- Inner structure of a powered compartment door: it carries the outer skin, presses on the seal and hangs from two swinging links.
- Datum: robot centre, y rearward, z over the floor, mm.
- Carrying pin, 20 mm, at (−79, −131); guiding pin, 12 mm, on an M6 screw at (−136, −74.4). Both stand on this part at z 621.5. Only the first bears weight.
- The links' undersides are at z 622, the compartment's top at z 611.
- The compartment's mouth lies at y −150; its foam seal, 4 mm thick and 5 mm wide all round the mouth, should be squeezed to 2.8. The mouth is 284 wide, from z 391 to 605.
- The skin has bosses for 3.5 mm screws at x ±110, z 480 and 580, ending at y −156.8. Its height must be adjustable.
- Load: 100 N down at the free edge, x 152.
- 2,000 a year, indoors.

The pins stand inside the compartment's line and over its top, so the panel needs a shelf that reaches back through a gap of only 11 mm. I fold the shelf from the panel itself; a separate bracket would put a joint where the load is highest.

A hand at the free edge acts 231 mm from the carrying pin: 23 N m, all of it through the shelf. That asks for 4 mm sheet and should be proved by a load test. In 5052-H32 of that thickness I bend to an inside radius of 5 mm, with 2 mm of straight run under it.

The flat face is 304 mm wide and covers the seal all round. The shelf is 98 mm wide, and its free edge runs at a slant from one pin to the other, so the carrying link does not close on it. Both pins are sleeves, each clamped to the shelf by an M6 screw in a pressed-in nut. Upright slots, 6.5 mm long, let the skin move to set its gaps.

CAD program (build123d, mm):

```python
"""Lower door panel."""

from build123d import *

CLEAR = {3: 3.4, 3.5: 4, 4: 4.5, 4.2: 4.6, 5: 5.5, 6: 6.6, 8: 9}  # clearance holes
CLINCH_HOLE = {3: 4.2, 4: 5.4, 5: 6.4, 6: 8.7}
DOOR_Z = 385
SHEET, BEND_R = 2, 2
FLOOR_Z = 377
FLOOR_T = 3
FLOOR_TOP = FLOOR_Z + FLOOR_T
MOUTH_Y = -150
TRAY_Z, TRAY_TOP = (639, 872), (677, 897)  # underside and rim of the pan over each compartment, lower and upper; it carries that door's links
BAY_Z = (FLOOR_TOP, TRAY_TOP[0])  # foot of each compartment
SEAL_GAP = 2.8
LINK_DROP = 7
CARRY_L = 175
DRIVE_L = 186
PIVOT, DRIVE_PIVOT = (96, -131), (50, -75)
PIN_L = 12
PIN_THROW = 0.6
CARRY_FLANGE_T = 1.5
PANEL_T, PANEL_HALF, PANEL_SLOT_L = 4, 152, 6.5  # the slots set the door's gaps
PANEL_BEND_R, PANEL_RELIEF = 5, 2  # inside the shelf's bend, and the straight run under it
PANEL_Y = MOUTH_Y - SEAL_GAP - PANEL_T  # front face of a door's inner panel
SHELF_X, SHELF_RIM = (-148, -50), 13  # it ends so far behind each pin
DOOR_BOSSES = ([(x, z) for x in (-110, 110) for z in (480, 580)], [(x, z) for x in (-110, 110) for z in (705, 812)])
UP = (0, 0, 1)
DOWN = (0, 0, -1)
RIGHT = (1, 0, 0)
REAR = (0, 1, 0)
BASED = (Align.CENTER, Align.CENTER, Align.MIN)


def at(point, way=UP):
    """A place at the point, with its z along the way."""
    return Plane(point, x_dir=REAR if abs(way[0]) > 0.9 else RIGHT, z_dir=way).location


def across(y):
    """The upright plane at y: x to the right, z up, facing the front."""
    return Plane.XZ.offset(-y)


def bores(places, d, depth):
    with Locations(*places):
        Cylinder(d / 2, depth, align=BASED, mode=Mode.SUBTRACT)


def folded(plane, points, t=SHEET, r=BEND_R):
    """The section of a sheet folded along a line through its middle."""
    line = [Vector(*p) for p in points]
    sides = [Vector(a.Y - b.Y, b.X - a.X).normalized() * (t / 2) for a, b in zip(line, line[1:])]
    shifts = [sides[0], *((a + b) / (1 + a.normalized().dot(b.normalized())) for a, b in zip(sides, sides[1:])), sides[-1]]
    with BuildSketch(plane) as section:
        with BuildLine():
            Polyline(*(p + s for p, s in zip(line, shifts)), *(p - s for p, s in zip(line[::-1], shifts[::-1])), close=True)
        make_face()
        for k in range(1, len(line) - 1):
            inward = 1 if sides[k - 1].cross(sides[k]).Z > 0 else -1
            fillet(section.vertices().sort_by_distance(line[k] + shifts[k] * inward)[0], r)
            fillet(section.vertices().sort_by_distance(line[k] - shifts[k] * inward)[0], r + t)
    return section.sketch


DOOR_PINS = DRIVE_PIN, CARRY_PIN = [(x - length, y) for (x, y), length in ((DRIVE_PIVOT, DRIVE_L), (PIVOT, CARRY_L))]
PIN_SCREWS = [(DRIVE_PIN[0], DRIVE_PIN[1] + PIN_THROW), CARRY_PIN]
LINK_TOP = tuple(z - LINK_DROP for z in TRAY_Z)
SHELF_Z = tuple(z + CARRY_FLANGE_T - PIN_L for z in LINK_TOP)  # top of a door's shelf, which hangs by its pin on the flange of the carrying link's bush
PANEL_Z = (DOOR_Z + 1, BAY_Z[1] + 6)
bay = 0

top, y, shelf = SHELF_Z[bay] - PANEL_T - PANEL_BEND_R - PANEL_RELIEF, PANEL_Y + PANEL_T / 2, SHELF_Z[bay] - PANEL_T / 2
(left, right), (far, near) = SHELF_X, (pin[1] + SHELF_RIM for pin in DOOR_PINS)
with BuildPart() as panel:
    with BuildSketch(across(PANEL_Y)):
        with Locations((0, (PANEL_Z[bay] + top) / 2)):
            RectangleRounded(2 * PANEL_HALF, top - PANEL_Z[bay], 4)
        with Locations(*DOOR_BOSSES[bay]):
            SlotOverall(PANEL_SLOT_L, CLEAR[3.5], rotation=90, mode=Mode.SUBTRACT)
    extrude(amount=-PANEL_T)
    extrude(folded(Plane.YZ.offset(left), [(y, top), (y, shelf), (near, shelf)], PANEL_T, PANEL_BEND_R), amount=right - left, dir=RIGHT)
    with BuildSketch(Plane.XY.offset(SHELF_Z[bay])) as tongue:  # slanted, so that the carrying link never closes on its edge
        Polygon((left, near), (right, near), (DRIVE_PIN[0] + SHELF_RIM / 2, far), (left, far), align=None)
        fillet(tongue.vertices().group_by(Axis.Y)[-1], 8)
    extrude(amount=-PANEL_T)
    bores([at((x, y, SHELF_Z[bay]), DOWN) for x, y in PIN_SCREWS], CLINCH_HOLE[6], PANEL_T)

result = panel.part
```
